Pupils will press on this part with up to 80 N: it forms the back of a shark-shaped toy car and keeps two battery cells out of reach. It sits between two upright plates, 3 mm thick, inner faces 55 mm apart, in facing slots 20.3 x 3.3 mm that rise 20 degrees toward the nose. From the slots' middle, measured along the slope, another cover crosses 40 mm toward the nose. The rear cell's axis lies 33 mm toward the tail, and its top is 5 mm below the slots' mid-plane; the cell must not be able to lift out. The surface should carry some shark-like marking. Annual need: 4,000, for indoor use.

The load decides the thickness. Take only a strip as wide as the slots, 20 mm, spanning 58 mm between the side plates: in 3 mm acrylic, 80 x 58 / 4 over 20 x 3² / 6 gives 39 MPa, against about 70 at break. The real plate is 77.7 mm long and does better. Laser cutting makes it without a tool. Cast sheet sold as 3 mm can be thicker than 3.3 mm and would then not enter the slots, so it is bought gauged, 2.8 to 3.2 mm; at 2.8 mm the strip sees 44 MPa, which still holds.

A 20 mm tab on each side ends flush with the outer face of its side plate. The plate runs from 39.2 mm ahead of the slots' middle to 38.5 mm behind it, so it covers the rear cell with 3.5 mm between them, too little for the cell to come out.

The marking is four chevron slits, tapering to 0.4 mm at their tips, two small cut-outs near the tail and one engraved bar 0.3 mm deep. All of them stay outside the strip between the tabs. The tail edge has two notches for looks.

CAD program (build123d, mm):

```python
"""Deck."""

from build123d import *

SIDES = (1, -1)  # left, right
SHEET, GAP, PLAY = 3, 55, 0.3
INNER, OUTER = GAP / 2, GAP / 2 + SHEET
CROSS_HALF = INNER - PLAY / 2
DECK_SLOT = (27.4, 45.3, -20, 20)
DECK_NOSE = ((21.5, -39.2, 4), (CROSS_HALF, -33.6, 2))
DECK_TAIL = ((CROSS_HALF, 38.5, 1.5), (19.8, 38.5, 1), (14, 32.2, 1.5), (7.2, 37.5, 2))
CHEVRONS = ((6.3, -33.5, -32.1), (10.7, -30.5, -28.4), (6.3, 22.2, 23.6), (10.7, 25.1, 27.4))  # half span, tips, middle
CHEVRON_W = 2.3  # at the middle; each chevron tapers toward its tips
SLIT_TIP = 0.4
DECK_BAR, ENGRAVE = (32.9, 10, 0.8), 0.3  # place, length, width; engraved to this depth, not cut through
DECK_TICK = ((22.8, 27, 0.15), (22.8, 34.4, 0.4), (15.2, 26.6, 0.15), (20.8, 30.8, 0.3), (22.1, 27, 0.15))


def both_halves(half):
    """Corners of an outline that is symmetric about x = 0, from those of its +x half."""
    return [*half, *((-x, y, r) for x, y, r in reversed(half))]


def round_corners(sketch, corners):
    """Fillets each corner (x, y, radius) of the sketch that is being built."""
    for x, y, radius in corners:
        if radius:
            fillet(sketch.vertices().sort_by_distance((x, y, 0))[0], radius)


def outline(corners):
    """A face through corners (x, y, radius)."""
    turn = sum(a[0] * b[1] - b[0] * a[1] for a, b in zip(corners, [*corners[1:], corners[0]]))
    with BuildSketch(mode=Mode.PRIVATE) as face:
        Polygon(*[c[:2] for c in (corners if turn > 0 else reversed(corners))], align=None)
        round_corners(face, corners)
    return face.sketch


def tab(middle, length, root, radius=0):
    """Corners of a tab that ends flush with a side plate's outer face."""
    start, end = middle - length / 2, middle + length / 2
    return [(root, start, radius), (OUTER, start, 0), (OUTER, end, 0), (root, end, radius)]


half = [*DECK_NOSE, *tab(0, DECK_SLOT[3], CROSS_HALF), *DECK_TAIL]
with BuildPart() as deck:
    with BuildSketch(Plane.XY.offset(-SHEET / 2)):
        add(outline(both_halves(half)))
        for span, tips, middle in CHEVRONS:
            wing = [(span, tips - SLIT_TIP / 2, 0.15), (span, tips + SLIT_TIP / 2, 0.15)]
            chevron = [(0, middle - CHEVRON_W / 2, 0.5), *wing, (0, middle + CHEVRON_W / 2, 0.5), *((-x, y, r) for x, y, r in reversed(wing))]
            add(outline(chevron), mode=Mode.SUBTRACT)
        for side in SIDES:
            add(outline([(side * x, y, r) for x, y, r in DECK_TICK]), mode=Mode.SUBTRACT)
    extrude(amount=SHEET)
    with BuildSketch(Plane.XY.offset(SHEET / 2)):
        with Locations((0, DECK_BAR[0])):
            Rectangle(*DECK_BAR[1:])
    extrude(amount=-ENGRAVE, mode=Mode.SUBTRACT)

result = deck.part
```
